We need the rod that carries an air gripper's finger from the rack inside its cylinder. Lengths run from the rod's seat in the rack.
- Rack: 10 mm bore reaching 25 mm from the seat toward the finger; an M6 thread, 11 mm deep, behind the seat.
- Bush and rod seal for 10 mm, both sliding on the rod.
- Finger's gripping face at 75.5 mm. There a hard sleeve has a 1:5 taper, 9.97 mm at the face and 7.5 mm long.
- Beyond it an M8 nut, whose outer end is 17.3 mm past the gripping face, pulls with 10 kN.
- Bending: 22 N m at the finger, 20.5 N m where the rod enters the rack.
- The rod must be held and turned from its finger end while it is screwed in.
- Oil-free air, greased once for life.
- Quantity: 400 a year.

Bending governs. At 22 N m a 9.97 mm rod sees 226 MPa, so I use 420 stainless, hardened and tempered to 34 HRC, where it yields at about 850 MPa and the threads stay tough.

The rod keeps its full diameter into the rack and steps down to M6 only at the seat, 25 mm inside. A 7 mm neck at the rack's mouth would see about 610 MPa instead of 210.

Both ends are turned in a collet. After hardening, the shaft and its 1:5 taper are ground and the rod is polished for the seal. Behind each thread is a rounded relief 2 mm wide. The M8 relief is 6.25 mm across and carries the nut's 10 kN at 326 MPa.

The stud ends 17.8 mm past the gripping face, half a millimetre beyond the nut. Its end has a 4 mm hexagon socket, 4 mm deep, for the key that screws the rod in.

The part in build123d (millimetres):

```python
"""Piston rod. The shoulder that seats in the rack is z = 0; the taper and stud for the finger point down."""

import math
from build123d import *

BODY_L = 140
STROKE = 25  # of each finger
EDGE = 0.3  # edge break
PLAY = 0.03  # running and locating fits, taken off the shaft
CARBIDE = 140
M6 = (6, 1, 5)
M8 = (8, 1.25, 6.8)
CLIP = dict(bore=24, groove=25.2, slot=1.3, land=1.8, t=1.2, lug=4.4, back=2.6, gap=5.2)
COVER_L = 15
PLATE_T = 1
BUMPER_T = 2
BUMPER_SEAT = 1
END_CLIP_AT = BODY_L / 2 - CLIP["land"] - CLIP["t"]
COVER_AT = END_CLIP_AT - PLATE_T - COVER_L
STOP_AT = COVER_AT + BUMPER_SEAT - BUMPER_T  # the bumper's face
FINGER_GAP = 5.5
TAPER, TAPER_L = 1 / 5, 7.5  # DIN 254, on the diameter
FINGER_AT = BODY_L / 2 + FINGER_GAP
ROD_D = 10  # the stock size of bush and seal
PLUG_L, PLUG_THREAD = 25, 8
STUD_L = 17.8
RELIEF_W, RELIEF_DEPTH, THREAD_LEAD = 2, 0.7, 0.7  # the relief's depth is in pitches
SOCKET_AF, SOCKET_DEPTH, SOCKET_DRILL = 4, 4, 5.5
PLUG_END_L = RELIEF_W + PLUG_THREAD
TAPER_END_D = ROD_D - PLAY - TAPER * TAPER_L
PLUG_AT = STROKE - STOP_AT + PLUG_L
PISTON_ROD_L = FINGER_AT + PLUG_AT


def tan(degrees):
    return math.tan(math.radians(degrees))


def mouths(normal, *points):
    return Locations(*[Plane(point, z_dir=normal) for point in points])


def hole(*steps, mouth=EDGE, point=None):
    """The room of a hole that runs down from z = 0 in steps of (diameter, depth), with a chamfered mouth and a drill's point."""
    outline, top = [(0, 0), (steps[0][0] / 2 + mouth, 0)], mouth
    for d, depth in steps:
        outline += [(d / 2, -top), (d / 2, -depth)]
        top = depth
    outline.append((0, -top - (d / 2 / tan(point / 2) if point else 0)))
    with BuildPart() as room:
        with BuildSketch(Plane.XZ):
            Polygon(*dict.fromkeys(outline), align=None)
        revolve(axis=Axis.Z)
    return room.part


def relief_d(thread):
    return thread[0] - 2 * RELIEF_DEPTH * thread[1]


def threaded_end(thread, start, length):
    """Half outline of a thread that runs from start out to a rod's end."""
    r = thread[0] / 2
    return [(r, start), (r, length - THREAD_LEAD), (r - THREAD_LEAD, length), (0, length)]


r = (ROD_D - PLAY) / 2
with BuildPart() as rod:
    with BuildSketch(Plane.XZ):
        stud = [(x, -PISTON_ROD_L - z) for x, z in reversed([(r, 0), (TAPER_END_D / 2, TAPER_L), *threaded_end(M8, TAPER_L, STUD_L)])]
        Polygon(*stud, (r, -EDGE), (r - EDGE, 0), *threaded_end(M6, 0, PLUG_END_L), align=None)
        with Locations((relief_d(M6) / 2, RELIEF_W / 2), (relief_d(M8) / 2, -PISTON_ROD_L - TAPER_L - RELIEF_W / 2)):
            SlotOverall(ROD_D, RELIEF_W, align=(Align.MIN, Align.CENTER), mode=Mode.SUBTRACT)  # round thread reliefs
    revolve(axis=Axis.Z)
    # hexagon socket for the key that screws it into the rack
    with mouths((0, 0, -1), (0, 0, -PISTON_ROD_L - STUD_L)):
        add(hole((SOCKET_AF, SOCKET_DRILL), mouth=0, point=CARBIDE), mode=Mode.SUBTRACT)
    with BuildSketch(Plane.XY.offset(-PISTON_ROD_L - STUD_L)):
        RegularPolygon(SOCKET_AF / 2, 6, major_radius=False)
    extrude(amount=SOCKET_DEPTH, mode=Mode.SUBTRACT)

result = rod.part
```
